A hairspring takes up the play in a gauge's gears. Its inner end has to be anchored to the pointer's spindle, and this small part does that. Heights are from the end face of the spindle's pinion, on which it rests.

- The spindle has a 3.02 mm seat, 2 mm long, above a pinion of 4.4 mm diameter.
- The spring is a bronze ribbon, 0.15 mm thick and 0.5 mm high, centred at 1 mm. Its end is a straight radial hook, 1.4 mm long.
- The innermost coil, unwound, comes within 3.14 mm of the axis and must not touch.
- The spring's torque stays below 1 N mm, but neither joint may slip in years of vibration.
- The spring is fitted before the spindle, which must still pass through.
- We build 10,000 gauges a year, with one in each.

The spring is too thin to fix to the spindle directly, so a brass ring holds it. C360 turns and drills cleanly and takes solder.

The 3 mm bore is a press fit of 0.02 mm on the seat, enough for a torque under 1 N mm. At 2 mm high, the ring uses the seat's full length and rests on the pinion.

The outside is 6 mm, which makes the wall 1.5 mm thick. The 1.4 mm hook lies in it along its whole length and ends 0.1 mm short of the bore, out of the spindle's way. The first coil still clears the ring by about 0.14 mm.

The hook goes into a radial hole of 0.6 mm. The ribbon's diagonal is √(0.15² + 0.5²) = 0.52 mm, so it slips in and leaves room for solder. The hole lies at mid-height, level with the spring, with 0.7 mm of brass above and below.

The part in OpenSCAD (millimetres):

```openscad
// Collet. Its cross hole takes the hairspring's inner end.
// The origin is at mid-height, 1 mm above the pinion's end face.

$fn = 96;

SEAT_D = 3;
HOOK_HOLE = 0.6;
COLLET_D = 6;
COLLET_H = 2;
eps = 0.01;

difference() {
    cylinder(d = COLLET_D, h = COLLET_H, center = true);
    cylinder(d = SEAT_D, h = COLLET_H + 2 * eps, center = true);
    rotate([0, 90, 0])
        cylinder(d = HOOK_HOLE, h = COLLET_D / 2 + eps);
}
```
